A small servo needs a floor that protects its circuit board and anchors its lead. Take the centre of the servo's base as datum, x toward the output and z up. The case above ends at z = 3.7, 21.2 x 11.6 mm outside, with a rebate 0.5 deep behind a 0.48 mm rim. The board spans x = -9.4 to 8.6 and is 9.2 mm wide, with corners cut back 1.85 mm from the screws' axes; its underside is at z = 2.25, and motor terminals reach down to 1.55. An 8.0 mm motor at x = -5.5 ends at z = 2.85. Three 0.8 mm cores, 0.82 apart, leave at the +x end under a flat jaw at z = 3.7, from x = 9.0 to 10.4, and must resist a 10 N pull. Four 1.2 x 15 screws at (±8.9, ±4.1), heads 1.9 x 0.5, bear at z = 2.2 and must not protrude. It works in dust and damp, and 100,000 are made yearly.

The lead's grip and the sunk screw heads shape this part. I mould it in ABS with walls and floor of 1.0 mm, which leaves 1.25 mm under the board for its components.

A jaw in the lead's notch rises to z = 3.05. It leaves 0.65 mm for each 0.8 mm core, and two teeth 0.1 mm high bite into the insulation. Closing the cover makes the clamp, so no extra piece is needed. The pull still has to be tested.

The screw heads sit in 2.1 mm recesses, with seats 2.2 mm above the base, in corner posts. The posts are cut away where the motor passes. Four ledges end 0.15 mm below the board, so it and the motor cannot drop, yet the cover closes without pressing on them.

A lip 0.5 mm high enters the case's rebate with 0.05 mm of play and makes a stepped path against dust. The lower edge at the lead's end slopes at 45°.

The model, in build123d:

```python
"""Bottom cover."""

import functools
import math
from build123d import *

LENGTH, WIDTH, CORNER_R, EDGE_R = 21.2, 11.6, 0.7, 0.3
LOW_SEAM, HIGH_SEAM, SHOULDER, TOWER_TOP = 3.7, 14.4, 19.5, 21.9
NOSE_SLOPE, HEEL_SLOPE = 1.8, 2.3  # the 45 degree faces above the motor and under the lead
TOWER_ARCS, TOWER_CHAMFER = ((1.3, 5.7), (4.3, 6.2)), 0.4  # centre and radius of the tower's two ends
WALL = 1.0
DRAFT = 0.6
INSIDE_R = 0.25
DECK = 1.05
RIM, LIP, LIP_PLAY = 0.48, 0.5, 0.05  # each cover's lip stands inside a rim of the middle case
DECK_TOP = HIGH_SEAM - LIP
MOTOR_FACE = DECK_TOP - DECK
ROOF, TOWER_FOOT = TOWER_TOP - WALL, SHOULDER - 2 * WALL
SCREW_PITCH = (17.8, 8.2)
FOOT_POST_R = 1.65
SCREW_SEAT = 2.2
SCREW_RECESS = 2.1
SCREW_HOLE = 1.3
SLEEVE_R = 5.15
SLEEVE_FLANK = 2.5
LEDGE_PITCH, LEDGE_REACH, LEDGE_GAP = 11.0, 0.6, 0.15  # ledges that keep the board, and the motor on it, from dropping
PLAY = 0.1
POCKET_PLAY = 0.15
OUTPUT_X = 4.5
CENTRES, MOTOR_CENTRES = 5.1, 4.9  # held to 0.02 by pins in one half of each mould
MOTOR_X = OUTPUT_X - CENTRES - MOTOR_CENTRES
MOTOR_D = 8.0
MOTOR_LENGTH = 10.0
BOARD_THICK = 0.6
BOARD_TOP = MOTOR_FACE - MOTOR_LENGTH
LEAD_D = 0.8
LEAD_PITCH = 0.82
JAW_X, LEAD_PINCH = (9.0, 10.4), 0.15  # the lead is squeezed this much between a jaw on the bottom cover and one on the middle case
JAW_TEETH, JAW_TOOTH = (9.3, 9.9), (0.3, 0.1)  # two teeth on the lower jaw bite into the insulation
NOTCH_WIDTH = 3 * LEAD_PITCH + PLAY
LEAN = math.tan(math.radians(DRAFT))
UP = (Align.CENTER, Align.CENTER, Align.MIN)
SCREWS = [(i * SCREW_PITCH[0] / 2, j * SCREW_PITCH[1] / 2) for i in (-1, 1) for j in (-1, 1)]


def level(z):
    return Plane.XY.offset(z)


def lean(z):
    """How far the case's walls stand in at height z."""
    return abs(z - LOW_SEAM) * LEAN


def plan(z, inset=0.0):
    """The case's outline at height z, or a line that far inside it."""
    back = inset + lean(z)
    with BuildSketch() as outline:
        RectangleRounded(LENGTH - 2 * back, WIDTH - 2 * back, max(CORNER_R - back, EDGE_R))
    return outline.sketch


def posts(radius):
    """The four corners that the screws pass through."""
    with BuildSketch() as corners:
        with GridLocations(SCREW_PITCH[0] + 2 * radius, SCREW_PITCH[1] + 2 * radius, 2, 2):
            RectangleRounded(4 * radius, 4 * radius, radius)
    return corners.sketch


def profile(inset=0.0):
    """The case seen from the side, with its two slopes; it reaches past the end walls."""
    slide, run = inset * math.tan(math.radians(45 / 2)), 4
    nose, heel = -LENGTH / 2 + lean(SHOULDER) + NOSE_SLOPE + slide, LENGTH / 2 - HEEL_SLOPE - slide
    top = SHOULDER - inset
    with BuildSketch(Plane.XZ) as side:
        Polygon((nose - run, inset), (heel, inset), (heel + run, inset + run), (heel + run, top), (nose, top), (nose - run, top - run), align=None)
    return side.sketch


def tower(inset=0.0):
    """The gear tower's two round ends, which the case's sides cut to width; with an inset, the room in them."""
    top = ROOF if inset else TOWER_TOP
    with BuildPart() as oval:
        for x, r in TOWER_ARCS:
            with BuildSketch(Plane.XZ.shift_origin((x, 0, 0))) as half:
                Polygon((0, TOWER_FOOT), (r - inset + (top - TOWER_FOOT) * LEAN, TOWER_FOOT), (r - inset, top), (0, top), align=None)
                if not inset:
                    chamfer(half.vertices().group_by(Axis.Y)[-1].sort_by(Axis.X)[-1], TOWER_CHAMFER)
            revolve(axis=Axis((x, 0, 0), (0, 0, 1)))
    return oval.part


@functools.cache
def skin():
    """The outside of the whole case, from which the three shells are cut."""
    with BuildPart() as crown:
        extrude(level(TOWER_FOOT) * plan(TOWER_FOOT), TOWER_TOP - TOWER_FOOT, taper=DRAFT)
        chamfer(crown.edges().group_by(Axis.Z)[-1], TOWER_CHAMFER)
        add(tower(), mode=Mode.INTERSECT)
    with BuildPart() as case:
        extrude(level(LOW_SEAM) * plan(LOW_SEAM), SHOULDER - LOW_SEAM, taper=DRAFT)
        extrude(level(LOW_SEAM) * plan(LOW_SEAM), -LOW_SEAM, taper=DRAFT)
        extrude(profile(), WIDTH, both=True, mode=Mode.INTERSECT)
        fillet(case.faces().filter_by(lambda f: abs(f.normal_at().Z) > 0.5).edges(), EDGE_R)
        add(crown.part)
    return case.part


def room_plan(z, post_r, wall=WALL, grown=0.0, sleeve=False):
    """The room inside the walls at height z, less the screw posts and, in the middle case, the motor's sleeve."""
    with BuildSketch() as outline:
        add(plan(z, wall))
        add(posts(post_r + grown), mode=Mode.SUBTRACT)
        if sleeve:
            with Locations((MOTOR_X, 0)):
                Circle(SLEEVE_R + grown, mode=Mode.SUBTRACT)
            with Locations((MOTOR_X + SLEEVE_FLANK + grown, 0)):
                Rectangle(LENGTH, WIDTH, align=(Align.MAX, Align.CENTER), mode=Mode.SUBTRACT)
    return level(z) * outline.sketch


def room(mouth, floor, post_r, wall=WALL, end_wall=WALL, sleeve=False):
    """The drafted room in a shell."""
    with BuildPart() as hollow:
        extrude(profile(end_wall), WIDTH, both=True)
        add(tower(wall))
        loft([room_plan(z, post_r, wall, abs(z - mouth) * LEAN, sleeve) for z in (mouth, floor)], ruled=True, mode=Mode.INTERSECT)
    return hollow.part


mouth, hollow = LOW_SEAM + LIP, room(LOW_SEAM, 0, FOOT_POST_R)
with BuildPart() as cover:
    add(skin())
    split(bisect_by=level(LOW_SEAM), keep=Keep.BOTTOM)
    extrude(level(LOW_SEAM) * plan(LOW_SEAM, RIM + LIP_PLAY), LIP)
    add(hollow.fillet(INSIDE_R, hollow.faces().filter_by(lambda f: f.normal_at().Z < -0.5).edges()), mode=Mode.SUBTRACT)
    extrude(room_plan(LOW_SEAM, FOOT_POST_R), LIP, mode=Mode.SUBTRACT)
    with Locations((0, 0, WALL)), GridLocations(LEDGE_PITCH, WIDTH - 2 * WALL, 2, 2):  # ledges under the board's edges
        Box(WALL, 2 * LEDGE_REACH, BOARD_TOP - BOARD_THICK - LEDGE_GAP - WALL, align=UP)
    with Locations((MOTOR_X, 0, BOARD_TOP)):  # the posts give way to the motor
        Cylinder((MOTOR_D + POCKET_PLAY) / 2, mouth, align=UP, mode=Mode.SUBTRACT)
    with Locations(*SCREWS):
        Cylinder(SCREW_RECESS / 2, SCREW_SEAT, align=UP, mode=Mode.SUBTRACT)
        Cylinder(SCREW_HOLE / 2, mouth, align=UP, mode=Mode.SUBTRACT)
    sill = LOW_SEAM - LEAD_D
    with Locations((LENGTH / 2, 0, sill)):  # the lead's notch, which the middle case closes
        Box(4 * WALL, NOTCH_WIDTH, LEAD_D + LIP, align=UP, mode=Mode.SUBTRACT)
    with BuildSketch(Plane.XZ):  # lower jaw of the lead's clamp
        (inner, outer), face = JAW_X, sill + LEAD_PINCH
        Polygon((inner, sill + inner - outer), (outer, sill), (outer - LEAD_PINCH, face), (inner, face), align=None)
        with Locations(*[(x, face) for x in JAW_TEETH]):
            Trapezoid(*JAW_TOOTH, 45, align=(Align.CENTER, Align.MIN))
    extrude(amount=NOTCH_WIDTH / 2, both=True)

result = cover.part
```
